- Softens the landing of a press ram's steel stop on an aluminium cylinder cap.
- Datum: the stop's lower face, 34 mm in diameter. It has a seat, 28 in diameter and 4 deep, round a 20.5 bore.
- A 20 mm rod runs through the middle and must not be touched.
- The cap's face is a flat ring from about 23 to 36 mm in diameter.
- It must stay in the stop without glue while the ram rises, and be easy to replace.
- Load: up to 1,962 N at each landing, 30 times a minute. Oil mist is present.
- One for each press, 3,000 a year.

Repeated blows with oil about call for a tough elastomer, so the buffer is moulded urethane. It is a ring 34 mm outside, flush with the stop, and 6 mm thick below it.

It meets the cap between 23 and 34 mm. That is about 490 mm², so the full 1,962 N presses with 4.0 MPa. How far it gives at that load moves the bottom of the stroke a little, and has to be tested.

A spigot 4 mm high fills the seat. It is 28.5 in diameter, and the 0.5 of squeeze holds it without glue. Its rim is tapered so that a thumb can start it. The bore is 23. Urethane hardly changes its volume, so the squeeze closes the bore within the seat to about 22.4. That leaves 1.2 mm to the rod all round, and a landing would have to shorten the spigot by about a quarter to take it up. A bore of 21 would close to about 20.4 and leave only 0.2 mm. A landing that shortens the spigot by some 5% takes that up, which 90 Shore A urethane can't be trusted to resist. The mould parts at the shoulder between ring and spigot, so neither half has an undercut.

CAD program (CadQuery, mm):

```python
"""Buffer. z = 0 is the face that lands on the cap; the stop's lower face lies at z = 6."""

import cadquery as cq

CHAMFER = 0.5
LEAD = 0.8  # length of a lead-in
ROD_D = 20
STOP_D = 34
BUFFER_H = 6
BUFFER_SPIGOT_D, BUFFER_SPIGOT_H, BUFFER_BORE, BUFFER_GRIP = 28, 4, ROD_D + 3, 0.5  # the grip closes the bore by about 0.6


def turned(*points):
    """Revolves a half section of (radius, z) about z."""
    return cq.Workplane("XZ").polyline(points).close().revolve(360, (0, 0), (0, 1))


inner, outer, spigot, top = BUFFER_BORE / 2, STOP_D / 2, (BUFFER_SPIGOT_D + BUFFER_GRIP) / 2, BUFFER_H + BUFFER_SPIGOT_H
result = turned((inner, 0), (outer, 0), (outer, BUFFER_H), (spigot, BUFFER_H), (spigot, top - LEAD), (spigot - CHAMFER, top), (inner, top))
```
